A webcam stands on a thin plastic shelf inside a small robot, and something must hold its foot down while the robot drives over cables.

The foot is 24 mm wide, 36 long and 6 high. Two pillars with M3 threads flank it, 31 apart and centred on it; their tops are 8 above the shelf. A foam pad, 22 wide and 3 thick when free, goes between your part and the foot. Reckon with 10 N through the pad. The camera's housing must not be marked, and it should come out with a screwdriver.

Leads cross 14.5 above the shelf, and screw heads are 2.4 high. One per robot, 50 a year.

The pillars stand 2 mm higher than the foot. A straight bar across them therefore squeezes the 3 mm foam to 2 mm, however hard the screws are turned, and the bar itself is hardly bent.

It is cut by laser from 3 mm acrylic: a strip 12 mm wide with round ends and two 3.2 mm holes, 31 apart. The stress is small: 10 × 31 / 4 = 78 N mm on a section of 12 × 3² / 6 = 18 mm³ gives 4.3 MPa.

Height sets the upper limit. Pillar, bar and screw head come to 8 + 3 + 2.4 = 13.4 mm, just under the leads at 14.5. A 5 mm bar would touch them.

CAD program (FreeCAD, mm):

```python
"""Camera clamp.

x counts from the robot's middle, so the middle of the camera's foot lies at CAMERA_X; the underside, z = 0, lies on the pillars.
"""

import FreeCAD as App
import Part
from FreeCAD import Vector

THIN = 3
M3_HOLE = 3.2
CAMERA_X = 16.6
CAMERA_FOOT = (24, 36, 6)
CLAMP_W = 12
CLAMP_SPAN = CAMERA_FOOT[0] + 7
CLAMP_SCREWS = [(CAMERA_X + i * CLAMP_SPAN / 2, 0) for i in (-1, 1)]


def holes(d, points):
    return [Part.makeCylinder(d / 2, THIN, Vector(x, y, 0)) for x, y in points]


def slot(start, end, width):
    """A slot along x between the middles of its two round ends."""
    r = width / 2
    (x0, y0), (x1, y1) = start, end
    a, b = Vector(x0, y0 - r, 0), Vector(x1, y1 - r, 0)
    c, d = Vector(x1, y1 + r, 0), Vector(x0, y0 + r, 0)
    return Part.Face(Part.Wire([
        Part.LineSegment(a, b).toShape(),
        Part.Arc(b, Vector(x1 + r, y1, 0), c).toShape(),
        Part.LineSegment(c, d).toShape(),
        Part.Arc(d, Vector(x0 - r, y0, 0), a).toShape(),
    ]))


clamp = slot(CLAMP_SCREWS[0], CLAMP_SCREWS[1], CLAMP_W).extrude(Vector(0, 0, THIN))
clamp = clamp.cut(holes(M3_HOLE, CLAMP_SCREWS))

result = clamp
Part.show(result)
```
